Inside a servo motor, the front bearing must not shift when the machine pushes on the shaft. This part holds its outer ring in the front shield. Datum: the bearing's inner end face.

- Bearing: Ø52 outside. Only the outer ring may be touched; its flat face runs from Ø45 to Ø50.
- Shield: the hub and four bosses end 0.2 mm below the datum, with M4 threads on Ø65, every 90°.
- A shaft shoulder of Ø31 turns in the middle.
- The winding starts 5 mm above the datum, outside Ø78; the screw heads rise past that level.
- Load: 392 N along the shaft, toward this part, reversing with each machine cycle.
- 10,000 a year.

A flat ring with four holes is a one-stroke stamping. Mild steel sheet of 2 mm is ample for 392 N shared by four screws, about 100 N each. It is zinc plated against rust.

The hole is Ø46, so the plate bears on the outer ring's flat face from Ø46 to Ø50. It clears the turning shoulder by 7.5 mm all round.

The bearing stands 0.2 mm proud of the bosses. As the screws go down they dish the plate by that amount, and it presses on the ring like a stiff spring. The ring therefore cannot rattle when the load reverses, and no shims are needed.

The outside is Ø77. It leaves 3.75 mm of metal beyond each Ø4.5 screw hole and stays within the winding's Ø78.

The part in build123d (millimetres):

```python
"""Bearing retainer. Drawn flat on the bearing; its screws dish it by 0.2 mm until it seats on the bosses"""

from math import cos, radians, sin
from build123d import *

CLEARANCE = {3: 3.4, 4: 4.5, 6: 6.6}
FRONT_RELIEF_D = 46
RETAINER_D = 77
RETAINER_T = 2
RETAINER_SCREW_R = 32.5


def polar(r, angle):
    return r * cos(radians(angle)), r * sin(radians(angle))


def four(r, angle):
    return [polar(r, angle + 90 * k) for k in range(4)]


RETAINER_SCREWS = four(RETAINER_SCREW_R, 45)


def ring(bore, outside, width):
    with BuildPart() as tube:
        with BuildSketch():
            Circle(outside / 2)
            Circle(bore / 2, mode=Mode.SUBTRACT)
        extrude(amount=width)
    return tube.part


with BuildPart() as plate:
    add(ring(FRONT_RELIEF_D, RETAINER_D, RETAINER_T))
    with Locations(RETAINER_SCREWS):
        Hole(CLEARANCE[4] / 2)

result = plate.part
```
